A pet camera keeps dry treats in a hopper, and this piece closes it. The owner pulls it off by hand to refill.

1. The hopper's rim is 145.1 × 73.2 mm outside with R16 corners. Its wall is 2.7 mm thick at the rim, and the inner face leans in 0.5° going down. The rim's inner edge is bevelled, 0.5 mm wide and 1.4 mm deep, to lead the seal in.
2. Both short ends of the wall are cut through by finger notches, 24 mm wide and 8.7 mm deep from the rim.
3. A soft silicone O-ring, 114 × 2.62 mm, makes the seal against the hopper's inner face. It must keep air out all round.
4. Turned over, the full hopper puts 6.7 N of treats on the lid, which must stay on.
5. It touches food and is washed in a dishwasher.
6. Yearly need: 60,000.

The seal has to do two jobs: keep air out and hold the lid. It must also lie below the finger notches, so it goes 11 mm under the rim, on a skirt 14.2 mm deep.

The groove leaves 2.3 mm between its floor and the hopper's wall. The 2.62 mm cord is squeezed by 0.32 mm, or 12%, before the ring's stretch thins it slightly. I estimate a pull-off force of 18 N, against about 7 N from treats and lid when turned over. This is to be tested.

The skirt stands 0.2 mm inside the hopper's wall and is about 3.3 mm thick, which leaves 1.1 mm behind the groove. The plate is 2.7 mm thick and flush with the hopper, with its upper edge rounded 0.8 mm.

Copolyester suits food and hot water, if it is a food-contact grade made for dishwashers; plain PETG, also a copolyester, softens at about 70 °C. It is injection moulded, parted at the plate's edge, and four slides form the groove, which the mould's halves alone could not release.

CAD program (FreeCAD, mm):

```python
"""Lid, in its place on the product: z = 0 is the product's foot, and the hopper's rim is at z = 266."""

import math
import FreeCAD as App
import Part
from FreeCAD import Vector

WIDTH, DEPTH, HEIGHT, CORNER = 145.1, 73.2, 268.7, 16
RIM = 266
DRAFT, GAP = 0.5, 0.2
HOPPER_WALL = 2.7
SKIRT_FOOT = 251.8
SKIRT_WALL = 3.3
SEAL_Z = 255
SEAL_GROOVE = (2.3, 3.3)


def tan(degrees):
    return math.tan(math.radians(degrees))


def plan(z, inset=0.0):
    """The body's outline."""
    x, y, r = WIDTH / 2 - inset, DEPTH / 2 - inset, CORNER - inset
    cx, cy = x - r, y - r
    up = Vector(0, 0, 1)
    return Part.Wire([
        Part.makeLine(Vector(x, -cy, z), Vector(x, cy, z)),
        Part.makeCircle(r, Vector(cx, cy, z), up, 0, 90),
        Part.makeLine(Vector(cx, y, z), Vector(-cx, y, z)),
        Part.makeCircle(r, Vector(-cx, cy, z), up, 90, 180),
        Part.makeLine(Vector(-x, cy, z), Vector(-x, -cy, z)),
        Part.makeCircle(r, Vector(-cx, -cy, z), up, 180, 270),
        Part.makeLine(Vector(-cx, -y, z), Vector(cx, -y, z)),
        Part.makeCircle(r, Vector(cx, -cy, z), up, 270, 360),
    ])


def straight(z, to, inset=0.0):
    """The outline extruded from z as far as the height `to`."""
    return Part.Face(plan(z, inset)).extrude(Vector(0, 0, to - z))


def drafted(z, to, inset):
    """The outline taken from z as far as the height `to`, its walls leaning in by the draft angle."""
    return Part.makeLoft([plan(z, inset), plan(to, inset + abs(to - z) * tan(DRAFT))], True, True)


def edges_at(shape, z):
    """The edges that lie at one height."""
    return [e for e in shape.Edges if abs(e.CenterOfMass.z - z) < 1e-4]


def seal_wall():
    """How far the hopper's inner wall lies inside the outline at the seal."""
    return HOPPER_WALL + (RIM - SEAL_Z) * tan(DRAFT)


depth, width = SEAL_GROOVE

lid = straight(RIM, HEIGHT)
lid = lid.makeFillet(0.8, edges_at(lid, HEIGHT))
lid = lid.makeChamfer(0.3, edges_at(lid, RIM))

skirt = drafted(RIM, SKIRT_FOOT, HOPPER_WALL + GAP)
skirt = skirt.makeChamfer(0.5, edges_at(skirt, SKIRT_FOOT))
lid = lid.fuse(skirt).removeSplitter()

lid = lid.cut(drafted(SKIRT_FOOT, RIM, HOPPER_WALL + GAP + SKIRT_WALL))
ceiling = max([f for f in lid.Faces if abs(f.CenterOfMass.z - RIM) < 1e-4], key=lambda f: f.Area)
lid = lid.makeFillet(1, ceiling.Edges)

# Groove for the seal
groove = straight(SEAL_Z - width / 2, SEAL_Z + width / 2)
groove = groove.cut(straight(SEAL_Z - width / 2, SEAL_Z + width / 2, seal_wall() + depth))
lid = lid.cut(groove)

result = lid
Part.show(result)
```
